A lift's servo motor hangs with its shaft upward through a notch, 68 mm wide, in a 10 mm steel head plate, and drives a ball screw 83.5 mm away by a toothed belt whose lower edge runs 50.5 mm above that plate. The part wanted carries the motor: a 60 mm square face with a 50 mm pilot and four 5.5 mm holes on a 70 mm circle, which has to sit 32 mm above the plate, while the plate offers M6 threads at ±20 mm along the belt and ±44 mm across it, from the motor's axis. The motor's pulley hub begins 41 mm above the plate, the belt transmits up to 240 N and has to be tensioned and slackened here, and 200 are needed a year.

The motor must stand square to the plate at a set height, with its pilot centred, so I mill the part from one block of 6061, 68 × 110 × 40 mm, in two set-ups. At 200 a year a casting tool would hardly pay.

It is a bridge. A channel 66 mm wide and 32 mm high lets the 60 mm motor through with 3 mm a side. An 8 mm top remains, with a 50.1 mm bore for the pilot and four M5 threads; it ends 1 mm below the pulley's hub. The two legs are 22 mm thick and 68 mm long in line with the belt, so its pull hardly bends them.

Four slots run down through the legs, 14 mm long and 6.6 mm wide, along the belt. An M6 screw moves 8 mm in them, which tensions the belt and also slackens it for a change. The screws are tightened from above, where a key has room.

The part in FreeCAD (millimetres):

```python
"""Motor mount. Z is the motor's axis and counts from the floor, so the head plate's top is at 1354; X runs along the belt."""

import math
import FreeCAD as App
import Part
from FreeCAD import Vector

HEAD_Z = 1344
HEAD_T = 10
HEAD_TOP = HEAD_Z + HEAD_T
MOTOR_FACE_Z = HEAD_TOP + 32
MOUNT_H = 40
MOUNT_SLOT = 14
LEAD_IN = 0.5
SIGNS = (-1, 1)


def ring(circle, count, z=0, start=0):
    turns = [math.radians(start + 360 * k / count) for k in range(count)]
    return [Vector(circle / 2 * math.cos(t), circle / 2 * math.sin(t), z) for t in turns]


def grid(x, y, z=0):
    return [Vector(i * x, j * y, z) for i in SIGNS for j in SIGNS]


LIFT_MOTOR_SCREWS = ring(70, 4, MOTOR_FACE_Z, 45)  # 60 mm servo face
MOUNT_SCREWS = grid(20, 44, HEAD_TOP)


def block(x0, x1, y0, y1, z0, z1):
    return Part.makeBox(x1 - x0, y1 - y0, z1 - z0, Vector(x0, y0, z0))


def pad(length, width, r, z0, z1):
    """A block with round corners."""
    box = block(-length / 2, length / 2, -width / 2, width / 2, z0, z1)
    return box.makeFillet(r, [e for e in box.Edges if e.BoundBox.ZLength > (z1 - z0) / 2])


def slot(place, length, width, height):
    """A block with round ends, along X."""
    r = width / 2
    s = length / 2 - r
    wire = Part.Wire([
        Part.LineSegment(Vector(-s, -r, 0), Vector(s, -r, 0)).toShape(),
        Part.Arc(Vector(s, -r, 0), Vector(s + r, 0, 0), Vector(s, r, 0)).toShape(),
        Part.LineSegment(Vector(s, r, 0), Vector(-s, r, 0)).toShape(),
        Part.Arc(Vector(-s, r, 0), Vector(-s - r, 0, 0), Vector(-s, -r, 0)).toShape(),
    ])
    return Part.Face(wire).extrude(Vector(0, 0, height)).translated(place)


def bored(place, d, depth):
    """A seat with its lead-in."""
    seat = Part.makeCylinder(d / 2, depth, place)
    return seat.fuse(Part.makeCone(d / 2 + LEAD_IN, d / 2, LEAD_IN, place))


part = pad(68, 110, 5, HEAD_TOP, HEAD_TOP + MOUNT_H)
part = part.cut(block(-34, 34, -33, 33, HEAD_TOP, MOTOR_FACE_Z))
part = part.cut(bored(Vector(0, 0, MOTOR_FACE_Z), 50.1, MOUNT_H))  # pilot of the 60 mm servo
for place in LIFT_MOTOR_SCREWS:
    part = part.cut(Part.makeCylinder(5 / 2, MOUNT_H, place))
for place in MOUNT_SCREWS:
    part = part.cut(slot(place, MOUNT_SLOT, 6.6, MOUNT_H))  # slots for the belt's tension

result = part.removeSplitter()
Part.show(result)
```
